Vacuum housing of a discharge gauge head. Heights are from the sealing face.

- Flange: DN 40 ISO-KF. Its clamp needs the space outside 41 mm diameter up to 15 mm.
- Inside: a live ring, 24 mm across and 6 wide, axis horizontal, centre at 32.5, at least 1.5 mm from the walls. A sprung sheet electrode surrounds it, 22 mm wide, with 0.6 mm barbs at its top edge, at 48.5.
- Outside: two magnets, 24 wide and 30 tall, stand at 18.5 with faces 19 mm apart.
- An M18 × 1 nut seats at 51 and reaches up to 60.
- Feedthrough: 10 mm rim welded at 78, on an 8.94 mm pilot; its live end, 7 mm across, lies at 60.3 to 65.3 and needs 2 mm clearance.
- Socket: welded at 74, 12.4 mm outside, 10.4 mm bore.
- 6 bar absolute, safety factor 2; 150 N sideways at 94.
- 2,000 a year.

The magnets set the shape. Their 19 mm gap, less 0.3 mm play a side, leaves 18.4 mm over two flats. An oblong chamber of 28 × 14.5 mm inside them clears the ring's edges by 1.55 mm and leaves 1.95 mm of wall.

The barbs catch in a groove 0.6 mm deep under the roof, where the wall is 1.35 mm. As a plate held on four sides, 5 bar gives 0.31 × 0.5 × 29.2² / 1.35² = 73 MPa, against a yield of at least 170 MPa.

304L bar welds well and suits vacuum. It is turned from both ends, then the chamber and flats are milled; 6.25 mm corners admit a stout cutter. A 38 mm collar carries the magnets and stays clear of the clamp.

A 12 mm bore clears the live end by 2.5 mm. The neck ends in a lip of 10 mm outside and 9 mm inside, as thin as a weld of the feedthrough's rim wants. A 10.34 mm register centres the socket, and a 3 mm relief lets the thread run out.

The model, in CadQuery:

```python
"""Body. Flange, oblong discharge chamber and threaded neck. The magnets stand on the ledge, beside the flats."""

from math import radians, tan
import cadquery as cq

EDGE, CORNER_R = 0.3, 0.5  # broken edges and small rounds
SLIP = 0.06
FLANGE_D, FLANGE_RIM, FLANGE_TAPER, LAND_D = 55, 3, 15, 40
RECESS_D, RECESS_DEPTH = 41.2, 2.5  # takes the centring ring
LAND_Z = FLANGE_RIM + (FLANGE_D - LAND_D) / 2 * tan(radians(FLANGE_TAPER))
THROAT_D, LEDGE_D, LEDGE_Z = 30.5, 38, 11.5
MAGNET_Z, BARREL_D, FLATS, SHOULDER_Z = 18.5, 34, 18.4, 51
THREAD_D, PITCH, THREAD_TOP = 18, 1, 64  # ISO metric fine, M18 x 1
RELIEF_D, THREAD_FOOT = 16.5, 54
NECK_D, NECK_Z, COVE_Z, COVE_R = 15.5, 70.7, 72.2, 2
WELD_D, SOCKET_Z = 12.4, 74
CHAMBER_L, CHAMBER_W, CHAMBER_R, ROOF_Z = 28, 14.5, 6.25, 48.5
GROOVE_DEPTH, GROOVE_H = 0.6, 2.5  # under the roof, for the cathode's barbs
BORE_D, BORE_Z, DRILL_POINT, PASSAGE_D = 12, 68.5, 140, 9
WELL_D, REGISTER_H = 10.4, 1  # the neck centres the socket by its well
SEAM_D, BODY_H = 10, 78  # weld lip for the feedthrough


def cone(wide_d, narrow_d, angle):
    """Length of the cone between two diameters; the angle is taken from the axis."""
    return (wide_d - narrow_d) / 2 / tan(radians(angle))


BODY_OUTLINE = [(FLANGE_D / 2, FLANGE_RIM, CORNER_R), (LAND_D / 2, LAND_Z), (LEDGE_D / 2, LAND_Z),
                (LEDGE_D / 2, MAGNET_Z, EDGE), (BARREL_D / 2, MAGNET_Z, CORNER_R), (BARREL_D / 2, SHOULDER_Z, CORNER_R),
                (THREAD_D / 2, SHOULDER_Z), (THREAD_D / 2, THREAD_TOP - PITCH), (NECK_D / 2, THREAD_TOP, CORNER_R),
                (NECK_D / 2, NECK_Z), (WELD_D / 2, COVE_Z, COVE_R), (WELD_D / 2, SOCKET_Z),
                ((WELL_D - SLIP) / 2, SOCKET_Z), ((WELL_D - SLIP) / 2, SOCKET_Z + REGISTER_H),
                (SEAM_D / 2, SOCKET_Z + REGISTER_H + EDGE), (SEAM_D / 2, BODY_H)]


def half_section(*corners):
    """A face on one side of the z axis; a third number rounds that corner."""
    points = [corner[:2] for corner in corners]
    section = cq.Sketch().polygon(points + points[:1])
    for r, z, radius in (corner for corner in corners if len(corner) == 3):
        section = section.reset().vertices(cq.selectors.NearestToPointSelector((r, z, 0))).fillet(radius)
    return section.reset()


body = cq.Workplane("XZ").placeSketch(half_section(
    (RECESS_D / 2, 0, EDGE), (FLANGE_D / 2, 0, EDGE), *BODY_OUTLINE, (PASSAGE_D / 2, BODY_H),
    (PASSAGE_D / 2, BORE_Z + cone(BORE_D, PASSAGE_D, DRILL_POINT / 2)), (BORE_D / 2, BORE_Z),
    (BORE_D / 2, RECESS_DEPTH), (RECESS_D / 2, RECESS_DEPTH))).revolve(360, (0, 0, 0), (0, 1, 0))

throat = half_section(
    (THROAT_D / 2, LAND_Z, CORNER_R), (LEDGE_D / 2, LAND_Z), (LEDGE_D / 2, LEDGE_Z + EDGE),
    (LEDGE_D / 2 - EDGE, LEDGE_Z), (THROAT_D / 2, LEDGE_Z))
relief = half_section(
    (RELIEF_D / 2, SHOULDER_Z), (BARREL_D / 2, SHOULDER_Z), (BARREL_D / 2, THREAD_FOOT), (RELIEF_D / 2, THREAD_FOOT))
for groove in (throat, relief):
    body = body.cut(cq.Workplane("XZ").placeSketch(groove).revolve(360, (0, 0, 0), (0, 1, 0)))

chamber = (
    cq.Workplane("XY")
    .rect(CHAMBER_L, CHAMBER_W)
    .extrude(ROOF_Z)
    .edges("|Z")
    .fillet(CHAMBER_R)
)
barb_groove = (
    cq.Workplane("XY", origin=(0, 0, ROOF_Z - GROOVE_H))
    .rect(CHAMBER_L + 2 * GROOVE_DEPTH, CHAMBER_W + 2 * GROOVE_DEPTH)
    .extrude(GROOVE_H)
    .edges("|Z")
    .fillet(CHAMBER_R + GROOVE_DEPTH)
)
flats = (
    cq.Workplane("XY", origin=(0, 0, MAGNET_Z))
    .pushPoints([(0, -(LEDGE_D + FLATS) / 4), (0, (LEDGE_D + FLATS) / 4)])
    .rect(LEDGE_D, (LEDGE_D - FLATS) / 2)
    .extrude(SHOULDER_Z - MAGNET_Z)
)

result = body.cut(chamber).cut(barb_groove).cut(flats)
```
